- 5 a year, for indoor use.
- Job: holds a small camera at the top of a mast, so that it looks down on a landing deck 338 mm below the mast's top.
- Datum: the rear edge of the mast's flat top, in the middle. y forward.
- Mast top: 50 mm wide, flat from y = 0 to 25, with two M3 threaded inserts at y = 9, 34 mm apart. Its front face is at y = 33.
- Direction: 30° forward of straight down.
- Camera: board 42 x 38 mm, 10 g, two 3.2 mm holes 28 mm apart, 4 mm from its rear edge. On the underside the lens housing begins 13 mm in front of the holes; the lens is 21 mm in front of them and hangs 17 mm below the board.
- The aim must not shift when the lead is tugged.

The camera weighs nothing much; what counts is the angle. One degree moves the aim on the deck by 338 x 0.0175 / cos² 30° = 8 mm. So the angle is set once, by a fixed bend, and there is no joint to slip.

I use 2.28 mm 5052-H32, laser-cut, 42 mm wide like the board, and bent by only 30°. The foot lies flat on the mast from y = 0 to 20, with two holes over the inserts. From there the tongue rises forward at 30°, and a board lying on it looks down at the wanted angle.

The board's underside rests on the tongue, which ends 4.5 mm past the screw holes. That leaves 8.5 mm to the lens housing, and the lens hangs in front of the mast, clear of it. Plain 3.4 mm holes take M3 screws and nuts. The piece is tumbled and anodised black.

CAD program (OpenSCAD, mm):

```openscad
// Camera bracket.
//
// x runs rearward and z up from the foot's underside. The brief's datum is at x = 24.78, z = 0, so its y is 24.78 - x.
// mast_y, cap_insert_y and camera_bend_y are measured rearward from the station's middle; the mast's rear edge is at 325 there.

$fn = 96;

SIDES = [1, -1];
m3_clear = 3.4;
// all bent pieces
sheet = 2.28;
bend_r = 2.5;
mast_t = 15;
mast_y = 310;
cap_insert_x = 17;
cap_insert_y = 316;
camera_tilt = 30;
camera_w = 42;
camera_holes = 28;
camera_bend_y = 305;
camera_tongue = 15;
camera_hole_at = 10.5;

bend_out = bend_r + sheet;
foot_length = mast_y + mast_t - camera_bend_y;
corner_r = 2;
bend_steps = 16;
eps = 0.01;

// Point at radius r in the bend, a degrees round from the foot, then u along the tangent.
function bend_point(r, a, u = 0) = [
    bend_out - r * sin(a) - u * cos(a),
    bend_out - r * cos(a) + u * sin(a)
];

// The bent sheet seen from the side, x and z.
module side_profile(foot, web, angle) {
    polygon(concat(
        [[bend_out + foot, sheet], [bend_out + foot, 0]],
        [for (i = [0:bend_steps]) bend_point(bend_out, angle * i / bend_steps)],
        [bend_point(bend_out, angle, web), bend_point(bend_r, angle, web)],
        [for (i = [bend_steps:-1:0]) bend_point(bend_r, angle * i / bend_steps)]
    ));
}

// Holes and rounded corners of a flat leg, drawn from the bend's tangent line outward (x), along the bend (y).
module leg_cuts(length, hole_at, hole_y) {
    w = camera_w / 2;
    translate([0, 0, -eps])
        linear_extrude(sheet + 2 * eps)
            for (s = SIDES) {
                translate([hole_at, s * hole_y])
                    circle(d = m3_clear);
                mirror([0, s < 0 ? 1 : 0])
                    translate([length - corner_r, w - corner_r])
                        difference() {
                            square(corner_r + eps);
                            circle(corner_r);
                        }
            }
}

module camera_bracket() {
    difference() {
        rotate([90, 0, 0])
            linear_extrude(camera_w, center = true)
                side_profile(foot_length, camera_tongue, camera_tilt);

        // foot
        translate([bend_out, 0, 0])
            leg_cuts(foot_length, cap_insert_y - camera_bend_y, cap_insert_x);

        // web
        translate([bend_out, 0, bend_out])
            rotate([0, camera_tilt, 0])
                translate([0, 0, -bend_out])
                    mirror([1, 0, 0])
                        leg_cuts(camera_tongue, camera_hole_at, camera_holes / 2);
    }
}

camera_bracket();
```
